A balance mass for the weight arm of a floor stand. x runs rearwards from the arm's pivot.
- Needed: 20 to 21 kg, with its centre 400 to 430 behind the pivot.
- It bolts flat to the arm's back. That face is 189 wide and ends in a half circle about x = 458. The weight should follow this edge, as it is in plain view.
- Four M10 screws come through the arm at x 335 and 425, 40 either side of the middle, and stand out 19.
- On the middle line at x 515 a countersunk M5 screw in the arm's back, head 11.2 across, must stay reachable.
- Free room: from x 285 rearwards, 80 deep.

People walk past it and wipe it. Stands built a year: 60, with one each.

Plain steel is the cheapest mass that fits. A plate 60 thick that starts at x 300 and follows the arm's round end has about 44,000 mm² of face: 44,000 x 60 x 7.85e-6 = 20.7 kg. Its centre lies near x 417. It keeps 15 clear of the room's front edge and uses 60 of the 80 depth.

At 60 mm the outline is flame-cut. Only the holes need accuracy, and a drill jig gives that.

The four M10 threads are blind, 23 deep for screws that enter 19, so the outer face stays plain. One 13 mm hole goes right through at x 515 and lets the M5 screw and its key pass with the weight in place. The two front corners have an 8 radius, and the sharp edges are broken before painting because people brush against them.

CAD program (CadQuery, mm):

```python
"""Counterweight. Here x runs forwards from the arm's pivot, so all that lies behind it is negative; the face on the arm's back lies at z = 187, the outer face at z = 127."""

import math
import cadquery as cq

PITCH_OF = {3: 0.5, 4: 0.7, 5: 0.8, 6: 1, 8: 1.25, 10: 1.5, 12: 1.75}
CORE_OF = {3: 2.5, 4: 3.3, 5: 4.2, 6: 5, 8: 6.8, 10: 8.5, 12: 10.2}
DRAFT = 1.2
ARM_L = 458
ARM_R = 97
ARM_Z = (187, 297)
ARM_POSTS = [(-100, -70), (-215, 73), (-270, -73), (-515, 0)]
WEIGHT_X, WEIGHT_T, WEIGHT_SCREWS = -300, 60, [(x, y) for x in (-335, -425) for y in (-40, 40)]

weight_r = ARM_R - (ARM_Z[1] - ARM_Z[0]) * math.tan(math.radians(DRAFT))

part = (
    cq.Workplane("XY", origin=(0, 0, ARM_Z[0] - WEIGHT_T))
    .moveTo(WEIGHT_X, -weight_r)
    .lineTo(-ARM_L, -weight_r)
    .threePointArc((-ARM_L - weight_r, 0), (-ARM_L, weight_r))
    .lineTo(WEIGHT_X, weight_r)
    .close()
    .extrude(WEIGHT_T)
    .edges("|Z and >X")
    .fillet(8)
)

part = (
    part.faces(">Z")
    .workplane(origin=(0, 0, ARM_Z[0]))
    .pushPoints(WEIGHT_SCREWS)
    .hole(10, 23)
    .pushPoints(WEIGHT_SCREWS)
    .hole(CORE_OF[10], 23 + 2 * PITCH_OF[10])
    .pushPoints([p for p in ARM_POSTS if p[0] < WEIGHT_X])
    .hole(13, WEIGHT_T)  # way to the M5 screw in the arm's back
)

result = part
```
